A reducer with its motor, about 260 kg together, rides on the axle of a rail cart and must not wander toward the wheel. Something has to keep it at its distance. A collar clamped on the axle against the hollow shaft's other end already stops it the other way.

Starting at the end face of the reducer's hollow shaft, the wheel's hub begins 125 further out. The axle between them is ground to 119.95 and is free of keyways there. The hollow shaft's face is flat from 122 to 148 in diameter, and the hub's from 116 to 154. The hollow shaft's keyway, 32 wide, runs out through its face and reaches 67.4 from the axis. All three turn together at 16 rpm.

Side knocks from the rails amount to about 3 kN. The hub is pressed home against a shoulder on the axle, and your piece must never stop it short. It is fitted before the hub. Quantity: 60 a year.

A plain ring round the axle fills the gap, and nothing has to be cut into the axle to hold it. It is turned from S235 tube and painted.

Its length is 124.7, which is 0.3 less than the gap. So the hub always reaches its own shoulder first, and the reducer can shift by no more than that 0.3. The bore of 121 slides over the 119.95 axle with about 0.5 all round, loose enough to pass it by hand.

At 140 outside, the ring stays within the flat faces at both ends. The 9.5 wall leaves about 3500 mm² to bear on after the 0.5 chamfers, and about 3250 at the reducer's end, where the keyway takes its share, so 3 kN presses with less than 1 MPa. The end faces are turned square, so that it bears all round but for the keyway.

The part in build123d (millimetres):

```python
"""Reducer spacer."""

from build123d import *

HUB_X = 650
END_PLAY = 0.3
REDUCER_X = 407.5
HOLLOW_L = 235
SPACER_D, SPACER_WALL, SPACER_L = 140, 9.5, HUB_X - REDUCER_X - HOLLOW_L / 2


def ring_section(bore, outside, length, edge=0, start=0):
    """The section of a plain ring, with its four edges chamfered."""
    with BuildSketch(Plane.XZ) as sketch:
        with Locations((bore / 2, start)):
            Rectangle((outside - bore) / 2, length, align=Align.MIN)
        if edge:
            chamfer(sketch.vertices(), edge)
    return sketch.sketch


with BuildPart() as spacer:
    revolve(ring_section(SPACER_D - 2 * SPACER_WALL, SPACER_D, SPACER_L - END_PLAY, 0.5), Axis.Z)

result = spacer.part
```
